This part carries a track sprocket on a reducer's output flange and spaces it out to the track's centre line.

- Datum: the flange's face.
- Flange: 160 mm across, with an 80 mm centring spigot 6 mm high, and eight M12 threads on a 124 mm circle.
- Sprocket: 19.05 mm plate with a 90 mm bore and eight 13.5 mm holes on the same circle. Its middle plane must lie 67 mm from the datum.
- Room: 180 mm diameter.
- Torque: up to 2,130 N m, both ways.
- Track pull: up to 11.6 kN at the sprocket, across the axis.
- The sprocket wears and is changed in the field.
- Mud and water; 40 a year.

Long bolts can clamp sprocket, hub and flange in one stack, so a worn sprocket comes off without a second set of screws. The hub is then a turned C45 spacer, 152 mm across and 57.5 mm long, with eight 13.5 mm through holes.

Torque passes by friction between the clamped faces: 2,130 / 0.062 / 8 = 4.3 kN a bolt. The sprocket sits loosely on its spigot, so friction must carry the track's pull there too: 11.6 / 8 = 1.45 kN a bolt, which makes 5.7 kN where the two line up. At a friction of 0.15 each bolt must clamp with 38 kN. Tightened to 75% of its proof load, an M12 of class 8.8 gives about 37 kN and one of class 10.9 about 52 kN, so the bolts must be class 10.9. The clamped faces must be free of paint and grease.

The track's pull acts 67 mm from the flange and makes about 780 N m. The wide end faces take it, with 7 mm of metal left outside the bolt holes.

A recess 80 mm wide and 8 mm deep fits over the flange's spigot. At the other end an 89.2 mm spigot, 5 mm high, locates the sprocket loosely enough to lift off when dirty. A 50 mm bore takes out weight.

The part in FreeCAD (millimetres):

```python
"""Sprocket hub."""

import math
import FreeCAD as App
import Part
from FreeCAD import Vector

T6 = 6.35
T13 = 12.7
T19 = 19.05
CLEAR = {3: 3.4, 4: 4.5, 5: 5.5, 6: 6.6, 8: 9, 10: 11, 12: 13.5, 16: 17.5}
TUB_X = 500
TUB_IN = TUB_X - T6
TRACK_X = 680
DRIVE_NOSE = 132
DRIVE_X = TUB_IN - T13
OUTPUT_PCD = 124
HUB_L, HUB_SPIGOT = TRACK_X - T19 / 2 - DRIVE_X - DRIVE_NOSE, 5
UP = Vector(0, 0, 1)


def polar(radius, angle):
    return radius * math.cos(math.radians(angle)), radius * math.sin(math.radians(angle))


def circle_of(diameter, count, start=0, z=0):
    return [Vector(*polar(diameter / 2, start + 360 * k / count), z) for k in range(count)]


def outline(points):
    """A face through (radius, z) points; a negative third number chamfers that corner."""
    corners = [Vector(p[0], 0, p[1]) for p in points]
    path = []
    for k, point in enumerate(corners):
        size = -points[k][2] if len(points[k]) > 2 else 0
        if size:
            back = (corners[k - 1] - point).normalize()
            on = (corners[(k + 1) % len(corners)] - point).normalize()
            path += [point + back * size, point + on * size]
        else:
            path.append(point)
    return Part.Face(Part.makePolygon(path + [path[0]]))


def turned(points):
    """Revolves a half section of (radius, z) points about the z axis."""
    return outline(points).revolve(Vector(0, 0, 0), UP, 360)


def rods(diameter, points, way, length):
    return [Part.makeCylinder(diameter / 2, length, p, way) for p in points]


part = turned([(40, 0, -0.8), (76, 0, -1), (76, HUB_L, -1), (44.6, HUB_L), (44.6, HUB_L + HUB_SPIGOT, -1), (25, HUB_L + HUB_SPIGOT, -1), (25, 8), (40, 8)])
part = part.cut(rods(CLEAR[12], circle_of(OUTPUT_PCD, 8), UP, HUB_L))

result = part.removeSplitter()
Part.show(result)
```
